Needed 200 times a year: the hollow bolt that holds a sputter gun in a vacuum chamber's baseplate, 5 to 20 mm thick with a 26 mm hole, while a 19.05 mm shaft slides and turns through it. Taking the plate's chamber face as zero and the air side as positive, a separate flange, to be seal welded from the chamber side, has a 25.5 mm bore and a 28.1 mm counterbore from -6.5 to -3 mm, with the edge between them broken by 0.4 mm; a 9 mm long nut with 1-14 UNS thread clamps the plate, a cap with the same thread starts at 35.5 mm, and at 46.5 mm an O-ring round the shaft needs a flat face, on which a thrust ring's rim, 22.6 to 23.2 mm across, also lands. The nut may pull with 1.1 kN, and the shaft may be pushed sideways with 100 N, 194 mm ahead of the bolt.

Clamping, guiding and sealing all fall to one tube, turned from 304 bar.

A head 28 mm across and 2 mm thick sits in the flange's counterbore and takes the nut's pull, 1,100 / 72.5 mm² = 15 MPa on its shoulder. The weld then only seals, and it has 1.5 mm of depth left in front of the head.

The 25.4 mm shank passes the 26 mm hole. Its thread starts 2.5 mm behind the plate's chamber face, so the nut also reaches the thinnest plate, and runs to the rear end, where the cap covers 11 mm of it.

The bore is 19.3 mm. With 0.25 mm of play over 51.5 mm, the shaft can lean by no more than 0.3°. A push on the head loads the rear end with 100 × 194 / 51.5 = 377 N. Behind a nut on a 5 mm plate that bends the thread's root with 377 × 32.5 / 640 mm³ = 19 MPa.

The rear edge is chamfered by 1.1 mm, which starts the thread and leaves a flat face out to 23.2 mm for O-ring and thrust ring.

The part in FreeCAD (millimetres):

```python
"""Feedthrough body. z = 0 is the head's front face, 5 mm ahead of the plate's chamber face; +z points to the air side."""

import FreeCAD as App
import Part
from FreeCAD import Vector

BOLT_D = 25.4
BODY_L, BODY_BORE, BODY_HEAD, BODY_HEAD_T = 51.5, 19.3, 28, 2  # quick coupling 19.05
THRUST_D = 23.2


def disc(d, z0, z1):
    return Part.makeCylinder(d / 2, abs(z1 - z0), Vector(0, 0, min(z0, z1)))


def bevel(part, size, *rims):
    """Chamfers the circular edges given as (diameter, z)."""
    circles = [e for e in part.Edges if isinstance(e.Curve, Part.Circle)]
    edges = [e for e in circles for d, z in rims
             if abs(e.Curve.Radius - d / 2) + (e.Curve.Center - Vector(0, 0, z)).Length < 1e-4]
    return part.makeChamfer(size, edges)


body = disc(BODY_HEAD, 0, BODY_HEAD_T)  # takes the nut's pull, so that the weld only seals
body = body.fuse(disc(BOLT_D, BODY_HEAD_T, BODY_L)).removeSplitter()
body = body.cut(disc(BODY_BORE, 0, BODY_L))
body = bevel(body, (BOLT_D - THRUST_D) / 2, (BOLT_D, BODY_L))

result = body
Part.show(result)
```
